In a ball shooter, a foam ball rolls between a 146 mm flywheel and a curved wall that has to be designed. All angles are taken about the flywheel's axis, upward from level at the rear. The wall's face must lie at a radius of 208 mm and lead up to a lip bar that begins at 78.8 degrees; it swings with two side plates, 226 mm apart inside, which have 4.5 mm holes at a radius of 215 mm, at 63 and 75 degrees. As it swings it passes behind a fixed ramp whose back is at 206 mm, and a gearbox 44.5 mm square, centred at 48 degrees, leaves room only to 214.7 mm there. The fastest shot needed, 140 g at 14 m/s, presses outward with about 200 N, besides the foam's own squeeze. One a year.

The ball needs a smooth arc at 208 mm, which leaves 2 mm to the ramp behind which it swings. I make the wall 5 mm thick, so its back is at 213 mm and passes under the gearbox. It runs from 51 to 78 degrees, just short of the lip bar, and fills the 226 mm between the plates.

For a single piece with a curve and ribs, printing in PA12 powder needs no form. Two round ribs, 12 mm across, run the full width on the back at 63 and 75 degrees. They stiffen the wall, and their ends take the screws: 3.2 mm holes, 14 mm deep, for 4.2 mm tapping screws.

Without the ribs, the wall is a strip of 99 x 5 mm with a section modulus of 412 mm³. A 200 N push at mid-span gives 200 x 226 / 4 = 11,300 N mm, or 27 MPa. The foam's squeeze comes on top and has to be tested.

CAD program (FreeCAD, mm):

```python
"""Hood shell. The curved wall that the ball rolls on, with two ribs that take the screws."""

import math
import FreeCAD as App
import Part
from FreeCAD import Vector

PILOT = 3.2
HOOD_IN = 113
HOOD_R = 208
HOOD_ARC = (51, 78)
HOOD_BOSSES = (63, 75)
Z = Vector(0, 0, 1)


def polar(r, angle, centre=(0, 0)):
    return centre[0] + r * math.cos(math.radians(angle)), centre[1] + r * math.sin(math.radians(angle))


def drill(shape, points, d, depth, normal=Z):
    """Holes in the shape, from points on a face that looks along normal."""
    return shape.cut([Part.makeCylinder(d / 2, depth, p, normal * -1) for p in points])


def barrel(d, z0, z1, at=(0, 0)):
    return Part.makeCylinder(d / 2, z1 - z0, Vector(*at, z0))


HOOD_SCREWS = [polar(HOOD_R + 7, a) for a in HOOD_BOSSES]


def band(inner, outer, arc):
    """The face between two radii over a range of angles."""
    start, end = arc
    middle = (start + end) / 2
    a, b, c = [Vector(*polar(outer, angle)) for angle in (start, middle, end)]
    d, e, f = [Vector(*polar(inner, angle)) for angle in (end, middle, start)]
    return Part.Face(Part.Wire([
        Part.Arc(a, b, c).toShape(),
        Part.LineSegment(c, d).toShape(),
        Part.Arc(d, e, f).toShape(),
        Part.LineSegment(f, a).toShape(),
    ]))


profile = band(HOOD_R, HOOD_R + 5, HOOD_ARC).translated(Vector(0, 0, -HOOD_IN))
shell = profile.extrude(Vector(0, 0, 2 * HOOD_IN))
shell = shell.multiFuse([barrel(12, -HOOD_IN, HOOD_IN, at) for at in HOOD_SCREWS]).removeSplitter()
for s in (-1, 1):
    shell = drill(shell, [Vector(x, y, s * HOOD_IN) for x, y in HOOD_SCREWS], PILOT, 14, Z * s)

result = shell
Part.show(result)
```
